Inside a crawler's hull, one piece must hold a gearmotor group of about 4 kg beside the wheel axle and keep their gears in mesh. The datum is the axle's axis, with x toward the motor's axis, in mm.

- The 2 mm hull wall lies flat on the piece's outer face. The axle's bearing housing, 56 across, comes through it. Its four M6 screws stand at (±24.7, ±24.7) and reach 12 past the wall.
- The motor's axis is at (80, 0). The shaft ends in a 6001 bearing (28 x 8), which must float lengthwise and carries 1000 N at peak.
- Three pillars, 14 across and tapped M6, join the inner face at (44, 36), (116, 36) and (116, -36). They bring back 60 N m.
- Room: 47 to each side of the x axis, 47 behind the axle, 130 ahead of it.
- 40 a year.

Gear mesh depends on the 80 mm between two bores, so both belong in one piece and one set-up. It is milled from 12 mm 6061 plate, 170 by 90 mm, and rounded about the axle.

The axle's four screws thread into the plate over its full 12 mm. They clamp the thin hull wall between housing and arm, so the plate stiffens the wall as well.

The 6001 sits in a 28 mm seat, 8.5 mm deep, which leaves it 0.5 mm to float. The pressure there is 1000 / (28 × 8) = 4.5 MPa. A 24 mm opening behind it leaves a lip.

Pillars sit in recesses 2 mm deep, so these and not the screws take the torque sideways. The screw heads are sunk 6.5 mm in the outer face, as the wall must lie flat there.

CAD program (CadQuery, mm):

```python
"""Motor arm. z = 0 is its inner face."""

import cadquery as cq

HOUSING_D = 56
FLANGE_SCREW_R = 35
MODULE = 2
GEAR_TEETH = 42
PINION_TEETH = 38
CENTRES = MODULE * (GEAR_TEETH + PINION_TEETH) / 2
ARM_T, ARM_W = 12, 90
PILLAR_D, PILLAR_AT, PILLAR_SINK, ARM_SINK = 14, 36, 2, 6.5
PILLARS = [(a * PILLAR_AT, b * PILLAR_AT) for a, b in ((-1, 1), (1, 1), (1, -1))]  # the spindle gear is drawn through the fourth corner
JOURNAL_BEARING_D = 28
JOURNAL_W = 8
JOURNAL_LIP_D = 24
CLEAR = {3: 3.4, 4: 4.5, 5: 5.5, 6: 6.6, 8: 9, 10: 11, 12: 13.5}

ARM_PILLARS = [(CENTRES + x, y) for x, y in PILLARS]
JOURNAL_SEAT = JOURNAL_W + 0.5  # the gearbox locates the shaft, so this bearing floats

arm = (
    cq.Workplane("XY")
    .moveTo(0, -ARM_W / 2)
    .lineTo(CENTRES + ARM_W / 2, -ARM_W / 2)
    .lineTo(CENTRES + ARM_W / 2, ARM_W / 2)
    .lineTo(0, ARM_W / 2)
    .threePointArc((-ARM_W / 2, 0), (0, -ARM_W / 2))
    .close()
    .extrude(ARM_T)
    .edges("|Z and >X")
    .fillet(9)
)

# motor housing bore, both mouths chamfered
arm = (
    arm.faces(">Z")
    .workplane(origin=(0, 0, 0))
    .hole(HOUSING_D)
    .edges()
    .filter(lambda e: e.geomType() == "CIRCLE" and abs(e.radius() - HOUSING_D / 2) < 0.01)
    .chamfer(0.4)
)

# flange screws, pillar screws and the journal's lip
arm = arm.faces(">Z").workplane(origin=(0, 0, 0)).polarArray(FLANGE_SCREW_R, 45, 360, 4).hole(6)
arm = arm.faces(">Z").workplane(origin=(0, 0, 0)).pushPoints(ARM_PILLARS).cboreHole(CLEAR[6], 11, ARM_SINK)
arm = arm.faces(">Z").workplane(origin=(0, 0, 0)).pushPoints([(CENTRES, 0)]).hole(JOURNAL_LIP_D)

# pillar sinks and bearing seat in the inner face
arm = arm.cut(cq.Workplane("XY").pushPoints(ARM_PILLARS).circle(PILLAR_D / 2).extrude(PILLAR_SINK))
arm = arm.cut(cq.Workplane("XY").center(CENTRES, 0).circle(JOURNAL_BEARING_D / 2).extrude(JOURNAL_SEAT))
arm = (
    arm.faces("<Z")
    .edges()
    .filter(lambda e: e.geomType() == "CIRCLE" and abs(e.radius() - JOURNAL_BEARING_D / 2) < 0.01)
    .chamfer(0.4)
)

result = arm
```
